Samples are lowered into a vacuum chamber through this neck, on carriers up to 60 mm wide. It joins the chamber's body to the flange under the loading lid.

The body is a level tube, 108 mm outside and 102 mm inside, with a round opening of 76.55 mm in its top. From the body's axis upwards, the flange's back is at 75 mm and the step in its socket at 81 mm. The socket is 76.4 mm wide and the step's hole 70.2 mm, both square to the body's axis.

Nothing may stand out into the body's bore, where a fork travels. The load is 1 bar from outside; the inside is at 1e-8 mbar and bakes at 150 °C. We build 60 chambers a year.

Socket and opening both suit 76.2 mm, a 3 inch stock tube. In 304L with a 1.65 mm wall, the outside air causes only 0.1 × 38.1 / 1.65 = 2.3 MPa, and the wall is thick enough to weld comfortably. The 72.9 mm bore lets the carriers pass.

The upper end is faced square, because it stands on the flange's step 81 mm above the body's axis and so sets the flange level. It is skimmed to size there, since stock may come 0.25 mm over.

The lower end is milled to a saddle of 51 mm radius, the body's own bore. The tube passes through the wall and ends flush inside, so the fork runs clear and the weld can follow the edge from the vacuum side. Outside, 21 mm of tube shows between the body's crown and the flange.

CAD program (CadQuery, mm):

```python
"""Top tube."""

import cadquery as cq

TOP_FACE = 87  # ISO-K 63, for the loading lid
BODY_BORE = 102  # 108 x 3, to bear the ports' levers
TOP_TUBE_OD, TOP_TUBE_BORE = 76.2, 72.9  # 3 x 0.065 inch
ISO_SEAT = 6
TOP_REACH = TOP_FACE - ISO_SEAT

port = (
    cq.Workplane("XY")
    .circle(TOP_TUBE_OD / 2)
    .circle(TOP_TUBE_BORE / 2)
    .extrude(TOP_REACH)
)

# saddle, flush with the body's bore
saddle = cq.Workplane("YZ").circle(BODY_BORE / 2).extrude(TOP_TUBE_OD, both=True)

result = port.cut(saddle)
```
